- Holds the input shaft's bearings as a unit that is built and preloaded before it enters a gearbox.
- Datum: the gearbox's side face and the input axis; z toward the motor.
- Gearbox: 52 pilot bore, 5 deep; M4 threads 7.5 deep at (±24.5, 24.5) and (±16.5, -25).
- Two taper cups, 47 x 11.5, back to back, backs at z 9.5 and 11.5. Shaft parts between them are 30 across.
- Shaft seal 47 x 6, outer face at z 33.
- O-ring at the gearbox's pilot bore: 49 x 1.5.
- Motor adapter: 60 square, seats at z 20 on a 52 pilot 13.5 deep; its M4 x 25 screws stand at (±25, ±16.5) and reach 8 in.
- Thrust 3.7 kN, both ways; up to 80 °C; grease-tight at the gearbox.
- 400 a year.

Both pilots, both bearing seats and the seal's bore must run true to each other, so they are turned, from 6061-T6. The 60 square and its holes are milled afterwards.

A rib 2 mm thick with a 40 bore separates the cups and takes the thrust in either direction. The seats are 46.96. Warming to 80 °C loosens them by 47 x 11e-6 x 60 = 0.03 mm, so they stay tight.

A 51.98 nose, 4.5 long, centres the case in the gearbox, and the same diameter runs 13 past the block to centre the motor adapter. An O-ring groove in the nose seals the joint; under it 1.4 mm of wall remains.

Four M4 screws hold the case. At 4 kN each they clamp 16 kN against 3.7 of thrust. Their heads sit in counterbores 6.5 deep, so the adapter seats flat. Black anodising leaves the seats masked.

The model, in CadQuery:

```python
"""Bearing case."""

import math
import cadquery as cq

EDGE = 0.4  # edge break, and the mouth of a hole
LEAD_IN = 0.8  # chamfer that a bearing, seal or O-ring passes
PILOT_PLAY = 0.02
INPUT_GRIP = 0.04
PITCH = {3: 0.5, 4: 0.7, 5: 0.8, 6: 1.0, 8: 1.25}  # ISO metric coarse
TAP_DRILL = {3: 2.5, 4: 3.3, 5: 4.2, 6: 5.0, 8: 6.8}
CLEARANCE = {3: 3.4, 4: 4.5, 5: 5.5, 8: 9.0}
COUNTERBORE = {4: 7.5, 8: 14.0}
GLAND_WIDTH, GLAND_DEPTH, GLAND_FROM_END = 2, 1.15, 1.5  # 23 % squeeze, 77 % fill
INPUT_OD = 47
INPUT_WIDTH = 15
PINION_SHIM = 0.5
FRAME = 120
BLOCK = 60
BLOCK_R = 3
CASE_THICK = 20
CASE_SPIGOT_D, CASE_NOSE, CASE_TAIL = 52, 4.5, 13
RIB_D, RIB = 40, 2  # between the two cups
CASE_HOLES = [(-24.5, 24.5), (24.5, 24.5), (-16.5, -25), (16.5, -25)]  # the lower pair stands closer together, to keep a wall to a bearing seat inside the gearbox
CASE_SCREW = (4, 20)
CASE_SCREW_SUNK = 6.5
ADAPTER_HOLES = [(a * 25, b * 16.5) for a in (-1, 1) for b in (-1, 1)]
ADAPTER_SCREW = (4, 25)
ADAPTER_THREAD_DEPTH = 9.5
CASE_X = FRAME / 2
COLLAR_X = 54
RIB_X = COLLAR_X + PINION_SHIM + INPUT_WIDTH


def corners(outline):
    """An outline of (diameter, z) or (diameter, z, chamfer) as plain (diameter, z) points."""
    points = []
    for k, (d, z, *cut) in enumerate(outline):
        for other in (outline[k - 1], outline[(k + 1) % len(outline)]) if cut else ():
            share = cut[0] / math.hypot((other[0] - d) / 2, other[1] - z)
            points.append((d + (other[0] - d) * share, z + (other[1] - z) * share))
        if not cut:
            points.append((d, z))
    return points


def turned(outline):
    """The turned shape of an outline, about the Z axis."""
    points = [(d / 2, z) for d, z in corners(outline)]
    return cq.Workplane("XZ").polyline(points).close().revolve(360, (0, 0, 0), (0, 1, 0))


def band(inner, outer, z, width):
    """The outline of a plain ring: a groove, an undercut, a shim."""
    return [(inner, z), (outer, z), (outer, z + width), (inner, z + width)]


def drilled_depth(size, thread_depth):
    return thread_depth + 2 * PITCH[size]


CASE_END, RIB_FROM, INPUT_SEAT = CASE_THICK + CASE_TAIL, RIB_X - CASE_X, INPUT_OD - INPUT_GRIP
CASE_OUTSIDE = [(CASE_SPIGOT_D - PILOT_PLAY, -CASE_NOSE, EDGE), (CASE_SPIGOT_D - PILOT_PLAY, CASE_END, EDGE)]
CASE_INSIDE = [(INPUT_SEAT, CASE_END, LEAD_IN), (INPUT_SEAT, RIB_FROM + RIB), (RIB_D, RIB_FROM + RIB), (RIB_D, RIB_FROM), (INPUT_SEAT, RIB_FROM), (INPUT_SEAT, -CASE_NOSE, EDGE)]
CASE_GLAND = band(CASE_SPIGOT_D - 2 * GLAND_DEPTH, CASE_SPIGOT_D, GLAND_FROM_END - CASE_NOSE, GLAND_WIDTH)

case = (
    cq.Workplane("XY")
    .rect(BLOCK, BLOCK)
    .extrude(CASE_THICK)
    .edges("|Z")
    .fillet(BLOCK_R)
    .faces("|Z")
    .edges()
    .chamfer(EDGE)
    .faces(">Z")
    .workplane(origin=(0, 0, CASE_THICK))
    .hole((CASE_SPIGOT_D + INPUT_OD) / 2)
    .union(turned(CASE_OUTSIDE + CASE_INSIDE))
    .cut(turned(CASE_GLAND))
)

case = (
    case.copyWorkplane(cq.Workplane("XY", origin=(0, 0, CASE_THICK)))
    .pushPoints(CASE_HOLES)
    .cboreHole(CLEARANCE[CASE_SCREW[0]], COUNTERBORE[CASE_SCREW[0]], CASE_SCREW_SUNK, CASE_THICK)
    .pushPoints(ADAPTER_HOLES)
    .cskHole(ADAPTER_SCREW[0], ADAPTER_SCREW[0] + 2 * EDGE, 90, ADAPTER_THREAD_DEPTH)
    .pushPoints(ADAPTER_HOLES)
    .hole(TAP_DRILL[ADAPTER_SCREW[0]], drilled_depth(ADAPTER_SCREW[0], ADAPTER_THREAD_DEPTH))
)

result = case
```
